When our robot has picked up a filled bag, a guided air cylinder lowers a pad onto it and holds it down with 80 N. Design the pad. The cylinder's slide has a flat underside, 132 x 38 mm, with two M8 threads 48 mm apart along its length. Bags are up to 550 mm long and 340 wide, of paper or film that tears on anything sharp, and may be lumpy, so that one end takes the whole force.

An M18 sensor looks down at the bag from 130 mm beside the slide's middle, along the same line, and is clamped in the pad by its own nut. The room is 480 mm long and 320 wide. The pad rides on a gripper whose mass counts against the payload. One per robot, 300 a year.

A soft bag needs area and smooth edges rather than strength. The pad is a laser-cut sheet of aluminium 5052-H32, 3.04 mm thick, 380 x 200 mm, with corners rounded to 25 mm so that they don't dig into the paper.

The worst case is a lump at one end. The sheet stands out 124 mm past the slide, which backs only 38 mm of its 200 mm width, so the stress gathers there. Spread at 45 degrees from the nearer screw's 14 mm head, 42 mm inside the slide's end, the load takes up about 98 mm of the width. 80 N then gives 80 x 124 / 151 = 66 MPa and bends the sheet by about 3 mm. It yields at about 160 MPa at the least, so no ribs or folded rims are needed.

Two 9 mm holes take M8 screws from below; with low button heads they leave little for the bag to catch on. An 18.4 mm hole, 130 mm from the middle, holds the sensor. At 300 a year, cutting without tooling suits it. But the laser leaves square edges, which can tear a bag, and powder coating runs thin on them. So both edges of the rim are rounded to a radius of 1 mm before the pad is coated, with a standard router cutter; 1 mm of the sheet's thickness stays flat between them. The holes' edges stay square, for the screws' heads and the sensor cover them.

CAD program (CadQuery, mm):

```python
"""Press plate."""

import cadquery as cq

SHEET = 3.04
CLEAR = {3: 3.4, 4: 4.5, 5: 5.5, 6: 6.6, 8: 9, 10: 11, 12: 13.5, 16: 17.5, 20: 22}
PRESS_PLATE = (380, 200)
RIM_ROUND = 1  # radius on both edges of the rim, made before coating

PRESS_PLATE_HOLES, SENSOR_AT = [(-24, 0), (24, 0)], (130, 0)


def make_press_plate():
    """Its rim is rounded above and below, for the bag's sake; the holes' edges stay square."""
    return (
        cq.Workplane("XY")
        .box(*PRESS_PLATE, SHEET, centered=(True, True, False))
        .edges("|Z")
        .fillet(25)
        .faces("|Z")
        .edges()
        .fillet(RIM_ROUND)
        .faces(">Z")
        .workplane(origin=(0, 0, 0))
        .pushPoints(PRESS_PLATE_HOLES)
        .hole(CLEAR[8])
        .pushPoints([SENSOR_AT])
        .hole(18.4)
    )


result = make_press_plate()
```
